Under a small quadcopter's nose, a camera head tilts between two cheeks, driven by a servo through a pair of gears. Design the upper half of the mount; a cap closes it from below at the height of the tilt axis.

Datum: ground under the craft's middle; y rearward, z up.

- Tilt axis: y = -55, z = 14.2. The head is 22.6 mm wide and reaches 6.7 mm behind its axis. Its trunnions are 4.6 mm across and end at x = -13.65 and 13.15.
- Servo: x from -3.4 to 10.6, 6.2 mm along y, z from 12.9 to 26.4. Its output is at y = -43.09, z = 16.0. Below z = 13.7 the cap's own ribs grip it too.
- Gear centres must stay 11.97 to 12.13 mm apart. Tooth force: 2 N. Both gears are 13.2 mm across and run from x = 13.15 to 15.35.
- Hull floor: underside at z = 24.5, open for the servo, with 1.7 mm holes at (-13.6, -38) and (13.6, -44), and bosses for 1.7 mm screws at (-8, -42) and (0, -35.2).
- A belly cover starts at y = -30.6. Leads with plugs pass into it at x from -6.2 to -1.6, z from 19.5 to 22.5.
- Output: 100,000 a year.

The gears' centre distance decides this part, so one moulding should hold both axes. I use ABS and part the mount at the tilt axis. The trunnion seats are then open half-rounds, 4.7 mm across, that draw straight, and the camera is laid in.

The cheeks start at x = ±11.7, 0.4 mm clear of the head. Behind them is a box with 1.1 mm walls; its front stands 0.7 mm behind the head's back.

The servo passes up through the roof into the hull. Two ribs grip it before and behind its output in a slot 6.2 mm wide, a push fit without play. The gears' middle lies 5 mm outside the ribs, so play of only 0.03 mm a side would grow to 0.07 mm there, and with the trunnions' 0.06 mm the centres would range from 11.92 to 12.18 mm, 0.05 mm past both limits. The trunnions alone leave 11.99 to 12.11 mm. That is only 0.02 mm inside either limit, so the steel that forms the slot is ground thinner if the first mouldings leave the servo loose. The cap's designer is asked for the same 6.2 mm slot in the cap's ribs. A lead-in at the ribs' mouth lets the servo be pushed in from below.

Two pegs, 1.6 mm across, locate the bracket in the hull's floor, and two screws through the roof hold it. The cap gets two peg sockets and two screw bosses. The notch for the leads is open down to the seam, so they are laid in with their plugs on.

The model, in CadQuery:

```python
"""Camera bracket. Upper half of the two cheeks and the servo's box."""

import math
import cadquery as cq

WALL, THIN = 1.2, 1.1  # shells; small housings and ribs
DRAFT, PIN_DRAFT, SHUT_DRAFT = 1.0, 0.6, 3.0  # walls; ribs and core pins; gaps in a wall, where the mould's halves shut on each other
THIN_R = 0.5
BIG_HOLE = 2.0
SMALL_PILOT = 1.05
SMALL_BOSS = 3.2
FLOOR_Z = 24.5
PEG_D = 1.6
PEG_PLAY = 0.1
TILT_Y = -55.0
TILT_Z = 14.2
HEAD_BACK = 6.7
TRUNNION_D = 4.6
TRUNNION_PLAY = 0.1
CHEEK_X0, CHEEK_X1, CHEEK_R = 11.7, 16.8, 8.1
CHEEK_DISCS = [(6.9, 17.8), (4.9, 18.7)]  # radius, x
BRACKET_BACK_Y = -30.8
GEAR_MODULE = 0.6
GEAR_TEETH = 20
GEAR_X = 13.15
SERVO_RISE = 1.8
SERVO_Y = TILT_Y + math.sqrt((GEAR_MODULE * GEAR_TEETH + 0.05) ** 2 - SERVO_RISE ** 2)
SERVO_X0 = -3.4
SERVO_X1 = 10.6
SERVO_W = 6.2
CRADLE_X, CRADLE_BACK = (2.6, 8.6), 2.4
BRACKET_PEGS, CAP_PEGS = [(-13.6, -38.0), (13.6, -44.0)], [(-14.3, -33.3), (14.3, -33.3)]
BRACKET_SCREWS, CAP_SCREWS = [(-8.0, -42.0), (0.0, -35.2)], [(-8.0, -35.0), (8.0, -35.0)]
NOTCH_X0, NOTCH_X1, NOTCH_Z = -6.2, -1.6, 21.0  # the leads' way from the bracket to the belly


def slope(angle):
    return math.tan(math.radians(angle))


def rib(x0, x1, y0, y1, z0, z1, draft=PIN_DRAFT):
    """A block with its sizes at z0, drawn to z1; it narrows by the draft on the way."""
    if draft < 0:
        grow = abs(z1 - z0) * slope(-draft)
        return rib(x0 - grow, x1 + grow, y0 - grow, y1 + grow, z1, z0, -draft)
    return (
        cq.Workplane("XY", origin=((x0 + x1) / 2, (y0 + y1) / 2, z0))
        .rect(x1 - x0, y1 - y0)
        .extrude(z1 - z0, taper=draft)
    )


def wall_gap(x0, x1, y0, y1, bottom, mouth):
    """A notch whose sizes hold at its bottom, and which widens toward its mouth."""
    return rib(x0, x1, y0, y1, bottom, mouth, -SHUT_DRAFT)


def pins(spots, d, z0, z1, draft=PIN_DRAFT):
    """Bosses or core pins, d across at z0, which narrow toward z1."""
    length = abs(z1 - z0)
    foot, way = cq.Vector(0, 0, 0), cq.Vector(0, 0, math.copysign(1, z1 - z0))
    if draft:
        pin = cq.Solid.makeCone(d / 2, d / 2 - length * slope(draft), length, foot, way)
    else:
        pin = cq.Solid.makeCylinder(d / 2, length, foot, way)
    return (
        cq.Workplane("XY", origin=(0, 0, z0))
        .pushPoints(spots)
        .eachpoint(lambda loc: pin.moved(loc), True)
    )


def lead_in(spots, d, z, way, size=0.3):
    """The chamfer at the mouth z of holes that run along way."""
    return pins(spots, d + 2 * size, z, z + way * (size + 0.2), 45)


def pilots(spots, d, z0, z1):
    """Cored holes for thread-forming screws, d across at half depth, entered at z0."""
    mouth = d + abs(z1 - z0) * slope(PIN_DRAFT)
    return pins(spots, mouth, z0, z1).add(lead_in(spots, mouth, z0, math.copysign(1, z1 - z0), 0.2))


def pegs(spots, z0, z1, d=PEG_D):
    """Locating pegs with a lead-in at their tip, z1."""
    neck = z1 - math.copysign(0.4, z1 - z0)
    return pins(spots, d, z0, neck, 0).add(pins(spots, d, neck, z1, 35))


def peg_holes(spots, z0, z1):
    d = PEG_D + PEG_PLAY
    return pins(spots, d, z0, z1, 0).add(lead_in(spots, d, z0, math.copysign(1, z1 - z0), size=0.2))


FLOOR_TOP = FLOOR_Z + WALL


def servo_pocket(grow, z0, z1):
    return rib(SERVO_X0 - grow, SERVO_X1 + grow, SERVO_Y - SERVO_W / 2 - grow, SERVO_Y + SERVO_W / 2 + grow, z0, z1)


def bracket_body(inset):
    """The bracket: two cheeks and the servo's box behind them, from a little past their seam."""
    back_y, past, top = BRACKET_BACK_Y - inset, TILT_Z - (1 + inset), FLOOR_Z - inset
    front_y, box_y = TILT_Y - CHEEK_R + inset, TILT_Y + HEAD_BACK + 0.7 + inset
    body = rib(-CHEEK_X1 + inset, CHEEK_X1 - inset, front_y, back_y, past, top)
    for r, x in CHEEK_DISCS:
        disc = cq.Workplane("YZ", origin=(0, TILT_Y, TILT_Z)).circle(r - inset).extrude(x + 1, both=True)
        body = body.union(disc.intersect(rib(-x + inset, x - inset, -70, -40, past, TILT_Z + 9, DRAFT)))
    # The room for the head between the cheeks
    return body.cut(rib(-CHEEK_X0 - inset, CHEEK_X0 + inset, front_y - 5, box_y, past, top, -PIN_DRAFT))


def trunnion_seats():
    return (
        cq.Workplane("YZ", origin=(0, TILT_Y, TILT_Z))
        .circle((TRUNNION_D + TRUNNION_PLAY) / 2)
        .extrude(GEAR_X + 0.1, both=True)
    )


def bracket_notch():
    """Open to the cap's seam: the leads are laid in here with their plugs on, and go on to the belly."""
    return wall_gap(NOTCH_X0, NOTCH_X1, BRACKET_BACK_Y - 1.5, BRACKET_BACK_Y + 1, NOTCH_Z + 1.5, TILT_Z - 0.5)


def cradle(z0, z1):
    """Two ribs, from their root at z0 to the seam at z1, and a slot with a lead-in in which they grip the servo."""
    half = SERVO_W / 2  # a push fit: play here would spread the gears' centres
    side = [(half, z0 + 1), (half, z1 + 0.5), (half + 0.25, z1), (half + 0.25, z1 - 1)]
    slot = (
        cq.Workplane("YZ", origin=(-20, SERVO_Y, 0))
        .polyline(side + [(-y, z) for y, z in reversed(side)])
        .close()
        .extrude(40)
    )
    return [
        rib(x - 0.6, x + 0.6, SERVO_Y - half - 0.8, SERVO_Y + half + CRADLE_BACK, z0, z1).cut(slot)
        for x in CRADLE_X
    ]


FLUTES = [(s * (CHEEK_X0 + CHEEK_X1) / 2, TILT_Y - CHEEK_R) for s in (-1, 1)]

hollow = (
    bracket_body(THIN)
    .faces(">Z")
    .edges()
    .fillet(THIN_R)
    .cut(pins(FLUTES, 4.4, FLOOR_Z, TILT_Z + 4.6, 3))
)

bracket = (
    bracket_body(0)
    .intersect(
        cq.Workplane("XY", origin=(0, -40, TILT_Z)).box(60, 80, FLOOR_Z - TILT_Z, centered=(True, True, False))
    )
    .cut(hollow)
    .cut(pins(FLUTES, 2.6, FLOOR_Z, TILT_Z + 5.6, 3))
    .cut(trunnion_seats())
    .cut(bracket_notch())
)

# The servo passes through the roof and is gripped by ribs; pegs, screw holes and the cap's bosses
bracket = bracket.cut(servo_pocket(0.15, FLOOR_Z, FLOOR_Z - THIN - THIN_R - 0.1))
for grip in cradle(FLOOR_Z - THIN + 0.2, TILT_Z):
    bracket = bracket.union(grip)
bracket = (
    bracket.union(pegs(BRACKET_PEGS, FLOOR_Z - 0.3, FLOOR_TOP))
    .union(pins(CAP_PEGS, PEG_D + 2 * THIN, FLOOR_Z - 0.5, TILT_Z))
    .cut(peg_holes(CAP_PEGS, TILT_Z, TILT_Z + 2.5))
    .cut(pins(CAP_PEGS, PEG_D + PEG_PLAY, TILT_Z + 2.5, FLOOR_Z - THIN))
    .cut(pins(BRACKET_SCREWS, BIG_HOLE, FLOOR_Z - THIN, FLOOR_Z, 0))
    .union(pins(CAP_SCREWS, SMALL_BOSS + 0.2, FLOOR_Z - 0.5, TILT_Z + 1.2))
    .cut(pilots(CAP_SCREWS, SMALL_PILOT, TILT_Z + WALL, TILT_Z + 8.5))
)

result = bracket
```
